- Body of a motorised linear axis: carries two rails and encloses the mechanism. Datum: underside z = 0, centre plane y = 0, mid-length x = 0.
- Rails 15 wide at y = ±34, undersides at z = 8; seven screws each at 60 mm pitch, in steel inserts M6 × 0.75, 5 long.
- End blocks at x = ±212.5: M5 screws at (y, z) = (±48.5, 44) and (±47.5, 7); 4 mm dowels at (±15, 4.5), 8 mm deep.
- Moving carriages: 102 wide up to z = 39.8; keel of radius 17 about z = 25; ribs 10 wide at y = ±33 pass out through the top.
- Sealing strips 15 × 1 at y = ±33: upper run z = 46 to 47, return z = 1.5 to 2.5.
- A separate cover, 54 wide with its top at z = 49.5, is screwed to the end blocks; it closes the top between the strips and carries their inner edges.
- Side clamps bear at z = 7, 3 mm in. Switch foot at z = 45, neck 2.8.
- Grease gun enters at x = ±48.5, z = 35, needing 10 mm.
- Each runner block presses 4,870 N down or pulls 2,435 N up.
- Dry chips; 1,500 a year.

One constant section can hold the rails, strips, clamps and switches, so I extrude it in 6063-T6 and mill only what needs accuracy: the ends, the rail seats and an edge 3.5 mm high outside each rail.

The floor is 7.5 mm thick and the side walls 2.5 mm. Return tunnels run under the seats, slit open 10 mm wide below so that the die needs no enclosed core there. They leave 5.25 mm under each rail, just enough for the 5 mm inserts.

The top lips end at y = ±39, 1 mm outside the ribs. Grooves 2.1 mm deep and 1.5 mm high carry the strips' outer edges. Solid beads at the top corners take the upper M5 threads, tapped 16 mm deep. Small beads thicken the floor round the dowels, whose holes are reamed to 3.98 mm for a press fit. A shallow hollow along the middle keeps 1 mm below the keel.

The part in CadQuery (millimetres):

```python
"""Frame."""

import cadquery as cq

LENGTH, WIDTH, HEIGHT, EDGE_R = 425, 110, 49.5, 0.8
AXIS_Z = 25
SLOT_Y, SLOT = 33, 12
WALL, FLOOR, SEAT_Z, LEDGE_Z, BEAD_Y, BEAD_Z, LIP = 2.5, 7.5, 8, 11.5, 44.5, 40.5, 5  # inside of the section
CLAMP_GROOVE_Z, CLAMP_GROOVE, CLAMP_GROOVE_DEEP = 7, 5, 3
SWITCH_Z, SWITCH_MOUTH, SWITCH_ROOM, SWITCH_LIP, SWITCH_DEEP = 45, 2.8, 4.8, 1.5, 2.8
STRIP_ROOM, TUNNEL_SLIT = (16.2, 1.5), 10  # a strip runs in grooves beside its slot and returns in a tunnel under the rail
TOP_SCREW = (48.5, 44)
LOW_SCREW = (47.5, 7)
DOWEL_AT = (15, 4.5)
END_THREAD = {5: 16, 4: 12}  # threads in the ends of frame and cover
DOWEL_D = 4
DOWEL_DEEP = 10
DOWEL_FIT = 0.02
PLUG_Z = 35
PLUG_D = 10
RAIL_Y = 34
RAIL_W = 15
RAIL_PITCH = 60
RAIL_HOLES = 7
INSERT_D = 6
RUNNER_W = 34
CENTRES = 85
LUG_Z = 46
KEEL_R = RAIL_Y - RUNNER_W / 2
GREASE_X = 6
STRIP_T = 1
RETURN_Z = 2.5
PITCH = {3: 0.5, 4: 0.7, 5: 0.8, 6: 1}  # ISO coarse threads
RUN_OUT = 2


def pair(y, z):
    return [(-y, z), (y, z)]


def grid(xs, ys):
    return [(x, y) for x in xs for y in ys]


SIDES = (-1, 1)
CORNER_SCREWS = pair(*TOP_SCREW) + pair(*LOW_SCREW)
RAIL_X = [RAIL_PITCH * (k - RAIL_HOLES // 2) for k in range(RAIL_HOLES)]
RAIL_SCREWS = grid(RAIL_X, (-RAIL_Y, RAIL_Y))
PLUG_X = [s * (CENTRES / 2 + GREASE_X) for s in SIDES]


def sink(body, plane, points, d, depth):
    """A flat-bottomed hole under each point of the plane."""
    return body.copyWorkplane(cq.Workplane(plane)).pushPoints(points).hole(d, depth)


def tapped(body, plane, points, d, depth):
    """A blind thread under each point of the plane."""
    body = sink(body, plane, points, d, depth)
    return sink(body, plane, points, d - PITCH[d], depth + RUN_OUT * PITCH[d])


def frame_profile():
    side, inner, lip = WIDTH / 2, WIDTH / 2 - WALL, SLOT_Y + SLOT / 2
    datum, pad = RAIL_Y + RAIL_W / 2, RAIL_Y - RAIL_W / 2 - 1
    half = LENGTH / 2
    return (
        cq.Workplane("YZ")
        .polyline([
            (0, 0), (side, 0), (side, HEIGHT), (lip, HEIGHT), (lip, HEIGHT - LIP), (BEAD_Y, HEIGHT - LIP), (BEAD_Y, BEAD_Z),
            (inner, BEAD_Z), (inner, LEDGE_Z + 1.2), (inner - 1.2, LEDGE_Z), (datum, LEDGE_Z), (datum, SEAT_Z),
            (pad, SEAT_Z), (pad - 0.5, FLOOR), (0, FLOOR),
        ])
        .close()
        .extrude(half, both=True)
        .edges("|X and >Y")
        .fillet(EDGE_R)
        # ledge for the clamps that hold the module down
        .polyline([
            (side, CLAMP_GROOVE_Z),
            (side, CLAMP_GROOVE_Z + CLAMP_GROOVE),
            (side - CLAMP_GROOVE_DEEP, CLAMP_GROOVE_Z + CLAMP_GROOVE - CLAMP_GROOVE_DEEP),
            (side - CLAMP_GROOVE_DEEP, CLAMP_GROOVE_Z),
        ])
        .close()
        .cutBlind(half, both=True)
        # T-slot for the switch duct
        .pushPoints([(side, SWITCH_Z)])
        .rect(2 * SWITCH_DEEP, SWITCH_MOUTH)
        .cutBlind(half, both=True)
        .pushPoints([(side - (SWITCH_LIP + SWITCH_DEEP) / 2, SWITCH_Z)])
        .rect(SWITCH_DEEP - SWITCH_LIP, SWITCH_ROOM)
        .cutBlind(half, both=True)
        .pushPoints([(SLOT_Y, LUG_Z + STRIP_T / 2), (SLOT_Y, RETURN_Z - STRIP_T / 2)])
        .rect(*STRIP_ROOM)
        .cutBlind(half, both=True)
        .pushPoints([(SLOT_Y, RETURN_Z / 2)])
        .rect(TUNNEL_SLIT, RETURN_Z)
        .cutBlind(half, both=True)
        .pushPoints([DOWEL_AT])
        .circle(DOWEL_D)
        .extrude(half, both=True)
        .mirror("XZ", union=True)
        # room for the carriages' keels
        .pushPoints([(0, AXIS_Z)])
        .circle(KEEL_R + 1)
        .cutBlind(half, both=True)
    )


frame = frame_profile()
frame = sink(frame, cq.Plane.named("XY", (0, 0, SEAT_Z)), RAIL_SCREWS, INSERT_D, SEAT_Z - RETURN_Z)
for s in SIDES:
    end = cq.Plane(origin=(s * LENGTH / 2, 0, 0), xDir=(0, s, 0), normal=(s, 0, 0))
    frame = tapped(frame, end, CORNER_SCREWS, 5, END_THREAD[5])
    frame = sink(frame, end, pair(*DOWEL_AT), DOWEL_D - DOWEL_FIT, DOWEL_DEEP)
for y in (-WIDTH / 2, WIDTH / 2 - WALL):  # ways in for the grease gun
    frame = sink(frame, cq.Plane.named("XZ", (0, y, 0)), grid(PLUG_X, [PLUG_Z]), PLUG_D, WALL)

result = frame
```
